The dry hull of a 50 m inspection vehicle: a box open at both ends, holding battery and electronics. Datum: bow end z = 0, section centre x = y = 0, y up, mm.

Two lids seat 430 apart. Each has a flange of 133.4 x 127.4, a spigot of 122.8 x 116.8 with 24.4 corner radius, 10 long, a 2 mm O-ring round the spigot at 5 and another on the face. Their M4 screws are at (±61, ±58).

Plastic frame plates lie against top and bottom, 128 apart. M5 screws enter 9 mm at x ±59: from below at z 29, 159, 289, 399; from above at z 29, 159, 264, 314, 399. The four at 264 and 314 hold the tether post and pull up to 1.4 kN each.

A rack 120 wide slides in from the stern. The sea presses with 5 bar. Nothing may leak. Forty a year.

A constant box section calls for an extrusion. Forty hulls take 17 m a year, and only ends and threads are machined. Cut from solid, each would start as 20 kg of billet and end at 4 kg.

The flat walls set the thickness. At 5 bar the middle of a 6 mm wall sees 0.5 x 128² / 24 = 341 N mm per mm, or 57 MPa, against a yield near 270 MPa in 6061-T6. The wall's ends see twice that moment, 683 N mm per mm, which would be 114 MPa in 6 mm; but there the corners thicken to about 17 mm, and the stress stays below that at the middle.

The bore's corners have a 24 mm radius. That puts metal where the screws enter: the M5 holes are blind, about 13 mm deep, and stop 2.7 mm short of the bore, so no screw is a leak path.

An extruded surface is no seat for an O-ring. Each mouth is skimmed 0.5 mm all round for 11 mm, with a 20° lead-in 2 mm long so the ring isn't cut on its way in. Anodising protects it from the sea.

The model, in build123d:

```python
"""Housing."""

import math
from build123d import *

SIDES = (-1, 1)  # port, starboard; or bow, stern
CORNERS = [(end, side) for end in SIDES for side in SIDES]
PITCH = {2: 0.4, 2.5: 0.45, 3: 0.5, 4: 0.7, 5: 0.8, 6: 1, 8: 1.25}  # coarse threads


def cos(angle):
    return math.cos(math.radians(angle))


def sin(angle):
    return math.sin(math.radians(angle))


GAP = 128
HULL_SCREW_Y, ANCHOR_X = 59, 80  # the screws enter the housing's corners, and the tether post stands over the third pair
HULL_SCREWS = [(x, side * HULL_SCREW_Y) for x in (-180, -50, ANCHOR_X, 190) for side in SIDES]
ANCHOR_BASE = 50
HULL_W, HULL_R, HULL_T, BORE_R = 134, 4, 6, 24
HULL_FRONT, HULL_L = -209, 430
LID_SCREWS = (61, 58)
MOUTH = 0.5
MOUTH_L = 11
MOUTH_CONE, MOUTH_ANGLE = 2, 20  # the O-ring's lead-in, to ISO 3601-2


def rounded(corners, plane=Plane.XY):
    """A closed outline through (x, y) or (x, y, corner radius)."""
    radii = [c[2] if len(c) > 2 else 0 for c in corners]
    with BuildSketch(plane) as sketch:
        with BuildLine():
            if any(radii):
                FilletPolyline(*[c[:2] for c in corners], radius=radii, close=True)
            else:
                Polyline(*corners, close=True)
        make_face()
    face = sketch.sketch.face()
    return face if face.normal_at().dot(plane.z_dir) > 0 else -face


def lathe(*runs):
    """The half section of a round piece, from runs of (radius, z)."""
    return rounded([point for run in runs for point in run], Plane.XZ)


def bore_outline(grow=0.0, z=0.0):
    """The housing's bore, so much larger all round."""
    with BuildSketch(Plane.XY.offset(z)) as sketch:
        RectangleRounded(HULL_W - 2 * (HULL_T - grow), GAP - 2 * (HULL_T - grow), BORE_R + grow)
    return sketch.sketch


def facing(point, z_dir, x_dir=None):
    """A place at that point whose z points that way."""
    return Location(Plane(origin=tuple(point), x_dir=x_dir, z_dir=tuple(z_dir)))


def tapped_depths(d, grip):
    """How deep the thread and the drill go for a screw that enters so far."""
    return grip + 2 * PITCH[d], grip + 4 * PITCH[d]


def blind_hole(d, grip):
    """What a blind tapped hole takes away, down from z = 0."""
    thread, drilled = tapped_depths(d, grip)
    core = (d - PITCH[d]) / 2
    with BuildPart() as hole:
        revolve(lathe([(0, 0), (d / 2, 0), (d / 2, -thread), (core, -thread), (core, -drilled), (0, -drilled - 0.36 * core)]), Axis.Z)
    return hole.part


ANCHOR_SCREWS = [(ANCHOR_X + end * ANCHOR_BASE / 2, side * HULL_SCREW_Y) for end, side in CORNERS]
SLIDING_SCREWS = [p for p in HULL_SCREWS if p[0] != ANCHOR_X]
LID_HOLES = [(a * LID_SCREWS[0], b * LID_SCREWS[1]) for a, b in CORNERS]
LID_GRIP = 10
HULL_GRIP = 9
HULL_PATTERNS = {-1: HULL_SCREWS, 1: SLIDING_SCREWS + ANCHOR_SCREWS}  # below and above
HULL_HOLES = [facing((y, up * GAP / 2, x - HULL_FRONT), (0, up, 0)) for up, screws in HULL_PATTERNS.items() for x, y in screws]
MOUTH_FLARE = MOUTH_CONE * sin(MOUTH_ANGLE) / cos(MOUTH_ANGLE)

with BuildPart() as tube:
    with BuildSketch():
        RectangleRounded(HULL_W, GAP, HULL_R)
        add(bore_outline(), mode=Mode.SUBTRACT)
    extrude(amount=HULL_L)
    for z, way in ((0, 1), (HULL_L, -1)):
        extrude(bore_outline(MOUTH, z), way * MOUTH_L, mode=Mode.SUBTRACT)
        loft([bore_outline(MOUTH + MOUTH_FLARE, z), bore_outline(MOUTH, z + way * MOUTH_CONE)], mode=Mode.SUBTRACT)
        with Locations(*[facing((x, y, z), (0, 0, -way)) for x, y in LID_HOLES]):
            add(blind_hole(4, LID_GRIP), mode=Mode.SUBTRACT)
    with Locations(*HULL_HOLES):
        add(blind_hole(5, HULL_GRIP), mode=Mode.SUBTRACT)

result = tube.part
```
